Between the motor's reduction and the brush roller of a robot vacuum there's a gap to bridge, and this gear does it. It turns freely on a fixed 2 mm steel pin, between bosses at 7.1 and 11.4 mm, counted from the back face of the gear case.

On one side, 13.8 mm away, a nylon pinion drives it: module 0.6, 12 teeth, +0.35 profile shift, teeth from 6.5 to 11.5 mm. Under that pinion is a larger wheel that ends at 6.5 mm. On the other side, 20.4 mm away, it drives a nylon wheel of the same module with 34 teeth, +0.35 shift, teeth from 7.3 to 11.2 mm. The pressure angle is 20°.

It runs at 1,250 rpm in grease, with 5 N at the teeth, or 29 N when the roller jams. One per robot, 100,000 a year.

The centre distances leave 34 teeth for this gear: 2 × 13.8 / 0.6 − 12, and the same from the other mesh. Both partners are shifted +0.35, so it takes −0.35 and both distances stay nominal.

Since both partners are nylon, it is moulded in acetal, which also slides well on the steel pin without a bush. The bore is 2.2 mm.

The teeth run from 7.3 to 11.2 mm, the full width of the driven wheel. That leaves 0.2 mm to each boss and 0.8 mm above the wheel beneath. Every tooth is bent one way by the driver and the other way by the driven wheel. With sharp corners at the root a tooth would be 0.93 mm thick there, and a load at its tip would have a lever of 1.2 mm. A jam would give 6 × 29 × 1.2 / (3.9 × 0.93²) = about 62 MPa, which leaves almost no margin below acetal's yield of some 65 MPa, and the corners would raise the stress further.

The roots therefore have a radius of 0.2 mm, which stays clear of both partners' tips. The weakest section is then 0.96 mm thick with a lever of 1.1 mm, and a jam gives 6 × 29 × 1.1 / (3.9 × 0.96²) = about 53 MPa; normal running gives 9 MPa.

A ring-shaped recess, 1.7 mm deep in one face, leaves a 2.2 mm web, so that the gear cools evenly and stays round.

CAD program (FreeCAD, mm):

```python
"""Roller idler."""

import math
import FreeCAD as App
import Part
from FreeCAD import Vector

GEAR = 34
SHIFT = 0.35
PIN_D = 2
ROLLER_MODULE = 0.6


def polar(r, angle):
    return Vector(r * math.cos(math.radians(angle)), r * math.sin(math.radians(angle)), 0)


def teeth(module, count, shift, gap_first=False):
    """Involute teeth of 20 degrees, thinned for the backlash of moulded wheels."""
    pitch, pressure = module * count / 2, math.radians(20)
    base, tip, root = pitch * math.cos(pressure), pitch + module * (0.95 + shift), pitch - module * (1.25 - shift)
    roll = lambda r: math.tan(a := math.acos(min(base / r, 1))) - a
    half = lambda r: math.degrees((math.pi / 2 + 2 * shift * math.tan(pressure) - 0.12) / count + roll(pitch) - roll(r))
    flank, edges = (root, (max(root, base) + tip) / 2 - 0.15 * module, tip), []
    for k in range(count):
        mid = 360 / count * (k + 0.5 * gap_first)
        rise, fall = [polar(r, mid - half(r)) for r in flank], [polar(r, mid + half(r)) for r in flank[::-1]]
        edges += [Part.Arc(*rise).toShape(), Part.LineSegment(rise[2], fall[0]).toShape(), Part.Arc(*fall).toShape(),
                  Part.LineSegment(fall[2], polar(root, mid + 360 / count - half(root))).toShape()]
    return Part.Face(Part.Wire(edges))


IDLER_SPAN = (7.3, 11.2)
ROOT_R = 0.2  # the teeth bend both ways

height = IDLER_SPAN[1] - IDLER_SPAN[0]
profile = teeth(ROLLER_MODULE, GEAR, -SHIFT, True)
profile.translate(Vector(0, 0, IDLER_SPAN[0]))
gear = profile.extrude(Vector(0, 0, height))
roots = [e for e in gear.Edges
         if e.BoundBox.ZLength > height / 2
         and math.hypot(e.CenterOfMass.x, e.CenterOfMass.y) < ROLLER_MODULE * GEAR / 2]
gear = gear.makeFillet(ROOT_R, roots)

# ring pocket, narrowing by 3 degrees toward its floor
floor = Vector(0, 0, IDLER_SPAN[0] + 2.2)
depth = IDLER_SPAN[1] - floor.z
inset = depth * math.tan(math.radians(3))
pocket = Part.makeCone(15 / 2 - inset, 15 / 2, depth, floor).cut(
    Part.makeCone(6 / 2 + inset, 6 / 2, depth, floor))
hole = Part.makeCylinder((PIN_D + 0.2) / 2, height, Vector(0, 0, IDLER_SPAN[0]))

result = gear.cut(pocket).cut(hole)
Part.show(result)
```
